- Closes a field robot from below against splash and grass, and carries its battery rack and radar.
- Datum: middle x = 0, drive axle y = 0, floor z = 0; nose toward −y.
- Hangs under a deck at z = 137, on M5 at (±30, −400), (±114, −312), (±116, −73), (±86, 80).
- Caster flanges Ø58 at (±85, −376), z 131 to 137, must come out downward.
- Motors Ø56 on the axis y = 0, z = 105; their Ø58 housings leave at x = ±135. The deck's side flanges, x ±132 to ±135, hang to z = 119, and to 70 at the axle. Wheels Ø210 run outside x = ±180.
- Rack on z = 63: x −153 to 2.5, y −286 to −138; M5 at x −17.5 and −129.5, y −275 and −149. Pack guide: M4 at (−19.5, −212), (−113.5, −212). Door 144 x 75 at x = −153; its lanyard ends at (−107.5, −149).
- Radar 60 x 18 x 30 at (0, −437), looking ahead; M3 at x = ±20.
- Skirt above ends at z = 146.
- Canister tray above hangs to z = 120 and drains at (78, −155).
- Nothing below z = 50. Hosed down, in sun.
- Moulds open straight. 1,500 a year.

A tub with this many pockets, 1,500 times a year, is a moulding. ASA stands sun and water. As the mould has no slides, every opening in a side wall must run out upward or downward, and every pocket must open that way too:

- The battery doorway is open downward and narrows upward.
- The notches for the bearing housings are open upward.
- The caster wells are Ø60 cups from below, so a caster unbolts without removing the tub.

Walls are 3 mm, and most flare by 2 degrees toward the rim. Most of the floor lies at z = 104. It drops to 63 under the motors and to 60 under the rack; with the screw heads that leaves 57 mm of air. Eight hollow posts reach up to the deck, and their screws seat 3 mm below it. The radar stands in a chin and looks through its wall. A flange round the front part closes the gap to the skirt. Of the five 10 mm drain holes, four lie in the low places and one under the canister tray's drain.

The part in CadQuery (millimetres):

```python
"""Underbody."""

import math
import cadquery as cq

SIDES = (1, -1)
CLEAR = {3: 3.4, 4: 4.5, 5: 5.5, 6: 6.6, 8: 9}  # clearance holes
TAPPING_PILOT = 2.8
DRAFT = 1.5


def mirrored(points):
    """The points and their twins across the middle of the robot."""
    return [(side * p[0], *p[1:]) for p in points for side in SIDES]


def tan(degrees):
    return math.tan(math.radians(degrees))


WALL = 3
EDGE_R = 6
SKIRT_Z, SEAM_Z = 146, 213
NOSE_Y, END_Y = -459, 190
NOSE, CHEEK, SHOULDER, HIP = (105, NOSE_Y), (136, -433), (183, -322), (209, -104)  # plan at the seam, from the casters
WAIST, HAUNCH, TAIL = (146, -35), (146, 106), (80, END_Y)
ARCH_R = 117
TUB_Z, TUB_NOSE, TUB_CHEEK, TUB_SHOULDER = 104, (96, -426), (124, -395), (161, -294)
CHIN_X, CHIN_Y, CHIN_Z = 61, (-453, -420), 81
CHIN_STEP_Z, CHIN_STEP = 97, 1.5  # the line along its sides is a step, since a groove wouldn't leave the mould
SUMP_Y, SUMP_Z = 46, 63  # room for the gear motors
SKIRT_LEAN = 2.5
TUB_CUPS = mirrored([(30, -400), (114, -312), (116, -73), (86, 80)])
RADAR_Y = -437
RADAR_SCREWS = mirrored([(20, RADAR_Y)])
CAN_Y = -155
TRAY_DRAIN = (78, CAN_Y)
SHEET = 3
DECK_Z = 140
CHASSIS_X = 135
BAY_AT = (2.5, -212, 63)  # low and far ahead of the axle, where the packs hold the nose down; the door is in the -x side
BAY_L = 155.5
BAY_SUMP = (78, 60)  # the underbody round it: half its width, and the robot's x at its closed end
BAY_SCREWS = mirrored([(63, 20), (63, 132)])
DOOR_X = 72
DOOR_Z = (0.6, 75.6)
LANYARD_POST = (63, 110, 13)
GUIDE_SCREWS = [(0, 22), (0, 116)]
AXLE_Z = 105
HOUSING_D = 58
CASTER_X = 85
CASTER_Y = -376
SWIVEL_FLANGE = (58, 6)


def facet(a, b, z, lean):
    """A plane through the plan points a and b at height z, leaning inward by so many degrees; its normal points out."""
    out = cq.Vector(b[1] - a[1], a[0] - b[0], 0).normalized()
    normal = out * math.cos(math.radians(lean)) + cq.Vector(0, 0, math.sin(math.radians(lean)))
    return cq.Plane((a[0], a[1], z), normal=normal)


def walls(plan, z, lean):
    """The facets between successive plan points."""
    return [facet(a, b, z, lean) for a, b in zip(plan, plan[1:])]


def across(y, z, lean, way):
    """A facet that looks toward way * y."""
    return facet((way, y), (-way, y), z, lean)


def along(x, z, lean):
    """A facet that looks toward +x."""
    return facet((x, 0), (x, 1), z, lean)


def level(z, way=1):
    return cq.Plane((0, 0, z), normal=(0, 0, way))


def beyond(plane):
    """A block that fills the space in front of a plane."""
    return cq.Workplane(plane).rect(4000, 4000).extrude(2000)


def faceted(facets, inset=0.0, radius=EDGE_R, sides=SIDES):
    """A convex block within the facets and their mirror images, with rounded edges, smaller all round by inset."""
    core = cq.Workplane("XY").box(1400, 1400, 1400)
    for f in facets:
        o, n = f.origin - f.zDir * radius, f.zDir
        for side in sides if abs(n.x) > 1e-6 else (1,):
            core = core.cut(beyond(cq.Plane((side * o.x, o.y, o.z), normal=(side * n.x, n.y, n.z))))
    shells = core.solids().val().shell([], radius - inset).Shells()
    outer = max(shells, key=lambda s: s.Area())
    return cq.Workplane(obj=cq.Solid.makeSolid(outer))


def turned(*profile):
    """A solid of revolution about z from (radius, z) corners."""
    return cq.Workplane("XZ").polyline(profile).close().revolve(360, (0, 0), (0, 1))


def boss(d, z0, z1, draft=DRAFT):
    """A drafted round boss, d across at z1, that widens toward z0."""
    return turned((0, z0), (d / 2 + abs(z1 - z0) * tan(draft), z0), (d / 2, z1), (0, z1))


def pilot(mouth, end):
    """The cored hole for a thread-forming screw."""
    return boss(TAPPING_PILOT - 0.3, mouth, end, 0.55)


def prism(outline, z0, z1, radius=0.0, plane="XY"):
    """An outline with rounded corners, drawn on a plane and extruded from z0 to z1 along its normal."""
    section = cq.Workplane(plane).workplane(offset=z0)
    solid = section.polyline(outline).close().extrude(z1 - z0)
    if radius:
        solid = solid.edges(cq.selectors.ParallelDirSelector(section.plane.zDir)).fillet(radius)
    return solid


def both_sides(half):
    """A closed outline from its +x half."""
    return [*half, *((-x, y) for x, y in reversed(half))]


def holes(d, points, z0, z1):
    """Round pins that cut holes at the points."""
    return cq.Workplane("XY", origin=(0, 0, z0)).pushPoints(points).circle(d / 2).extrude(z1 - z0)


def pattern(solid, points):
    """A feature at each of the points."""
    return cq.Workplane("XY").pushPoints(points).eachpoint(lambda at: solid.val().moved(at))


def skirt_form(inset=0.0, top=SEAM_Z, bottom=SKIRT_Z):
    """The body's plan, carried down from the seam."""
    ends = [level(SKIRT_Z - 60, -1), level(SEAM_Z + 20)]
    front = faceted([*ends, across(NOSE_Y, SEAM_Z, SKIRT_LEAN, -1), *walls([NOSE, CHEEK, SHOULDER, HIP, WAIST], SEAM_Z, SKIRT_LEAN), across(WAIST[1] + 20, SEAM_Z, 0, 1)], inset)
    rear = faceted([*ends, across(WAIST[1] - 40, SEAM_Z, 0, -1), *walls([WAIST, HAUNCH, TAIL], SEAM_Z, SKIRT_LEAN), across(END_Y, SEAM_Z, SKIRT_LEAN, 1)], inset)
    return front.union(rear).cut(beyond(level(top))).cut(beyond(level(bottom, -1)))


TUB_RIM, BAY_SUMP_Z = SKIRT_Z + WALL, BAY_AT[2] - WALL
BAY_SUMP_X = (BAY_AT[0] + BAY_SUMP[1]) / 2  # beside the bay, where its drain and the gate lie


def in_bay(points):
    """Places of the battery bay's frame in the robot's plan."""
    return [(BAY_AT[0] - p[1], BAY_AT[1] + p[0]) for p in points]


def tub_form(inset=0.0):
    """The outside of the underbody below its rim, or the room within it."""
    lid, floor = level(TUB_RIM + 20), level(TUB_Z, -1)
    waist, haunch, tail = (WAIST[0] - 3.5, WAIST[1] - 5), (HAUNCH[0] - 3.5, HAUNCH[1] - 1), (TAIL[0] - 2, TAIL[1] - 3)
    front_plan = [TUB_NOSE, TUB_CHEEK, TUB_SHOULDER, (TUB_SHOULDER[0], -72), waist]
    return (
        faceted([lid, floor, across(TUB_NOSE[1], TUB_Z, -2, -1), *walls(front_plan, TUB_Z, -2), across(waist[1] + 14, TUB_Z, 0, 1)], inset, 5)
        .union(faceted([lid, floor, across(waist[1] - 50, TUB_Z, 0, -1), *walls([waist, haunch, tail], TUB_Z, -2), across(tail[1], TUB_Z, -2, 1)], inset, 5))
        .union(faceted([level(TUB_Z + 12), level(SUMP_Z, -1), across(-SUMP_Y, SUMP_Z, -20, -1), across(SUMP_Y, SUMP_Z, -20, 1), along(waist[0] - 1, TUB_Z, -1.5)], inset, 5))
        .union(faceted([level(TUB_Z + 12), level(BAY_SUMP_Z, -1), *(across(BAY_AT[1] + way * BAY_SUMP[0], BAY_SUMP_Z, -2, way) for way in SIDES), along(BAY_SUMP[1], BAY_SUMP_Z, -2),
                        facet((-TUB_SHOULDER[0], 1), (-TUB_SHOULDER[0], 0), TUB_Z, -2)], inset, 5, sides=(1,)))
        .union(faceted([lid, level(CHIN_Z, -1), across(CHIN_Y[0], CHIN_Z, -1, -1), across(CHIN_Y[1], CHIN_Z, -1, 1), along(CHIN_X, CHIN_Z, -1)], inset, 4))
        .union(faceted([lid, level(CHIN_STEP_Z, -1), across(CHIN_Y[0] + 1, CHIN_Z, -1, -1), across(CHIN_Y[1] - 1, CHIN_Z, -1, 1), along(CHIN_X + CHIN_STEP, CHIN_Z, -1)], inset, 3.5))
        .cut(beyond(level(TUB_RIM + bool(inset))))
    )


def tub_flange():
    """The rim that closes the gap to the skirt."""
    return skirt_form(WALL + 1, TUB_RIM, SKIRT_Z).cut(beyond(across(-ARCH_R, 0, 0, 1)))


def tub_cup_room():
    return boss(13, TUB_Z - 1, DECK_Z - SHEET - WALL, 3)


def caster_well_room():
    """The caster housing comes out downward through it."""
    return boss(SWIVEL_FLANGE[0] + 2, TUB_Z - 1, DECK_Z - SHEET - 0.5)


def doorway():
    """It is open downward and narrows upward, so that the mould needs no slide."""
    low, top = -WALL - 2, DOOR_Z[1] + 0.6
    room = prism(both_sides([(DOOR_X + 2, low - 9), (DOOR_X + 0.6, top)]), -BAY_L - 16, -BAY_L, 3, "XZ")
    room = room.intersect(prism([(BAY_L + 0.7, low), (BAY_L + 16, low), (BAY_L + 16, top), (BAY_L + 5, top)], -BAY_SUMP[0], BAY_SUMP[0], 0, "YZ"))
    return room.rotate((0, 0, 0), (0, 0, 1), 90).translate(BAY_AT)


casters = mirrored([(CASTER_X, CASTER_Y)])
drains = [TRAY_DRAIN, (0, 0), (BAY_SUMP_X, BAY_AT[1]), *mirrored([(45, RADAR_Y)])]

tub = (
    tub_form()
    .union(tub_flange())
    .cut(tub_form(WALL))
    .union(pattern(boss(18, TUB_Z + WALL, DECK_Z - SHEET, 3), TUB_CUPS))
    .cut(pattern(tub_cup_room(), TUB_CUPS))
    .cut(holes(CLEAR[5] + 1, TUB_CUPS, TUB_Z, DECK_Z))
    .union(pattern(boss(SWIVEL_FLANGE[0] + 7, TUB_Z + WALL, DECK_Z - SHEET - 0.5), casters))
    .cut(pattern(caster_well_room(), casters))
    .cut(holes(10, drains, BAY_SUMP_Z, TUB_Z + WALL))
    .cut(holes(CLEAR[3], RADAR_SCREWS, CHIN_Z, CHIN_Z + WALL))
)
notch = HOUSING_D / 2 + 1
for side in SIDES:  # the bearing housings pass here
    tub = tub.cut(prism(both_sides([(notch, AXLE_Z - notch), (notch + 3, TUB_RIM + 40)]), side * CHASSIS_X, side * (CHASSIS_X + 12), 12, "YZ"))
tub = (
    tub.cut(doorway())
    .cut(holes(CLEAR[5] + 0.5, in_bay(BAY_SCREWS), BAY_SUMP_Z, BAY_AT[2]))
    .cut(holes(CLEAR[4] + 0.5, in_bay(GUIDE_SCREWS), BAY_SUMP_Z, BAY_AT[2]))
    .union(pattern(boss(7.5, BAY_AT[2], BAY_AT[2] + LANYARD_POST[2], 1), in_bay([LANYARD_POST])))
    .cut(pattern(pilot(BAY_AT[2] + LANYARD_POST[2], BAY_AT[2]), in_bay([LANYARD_POST])))
)

result = tub
```
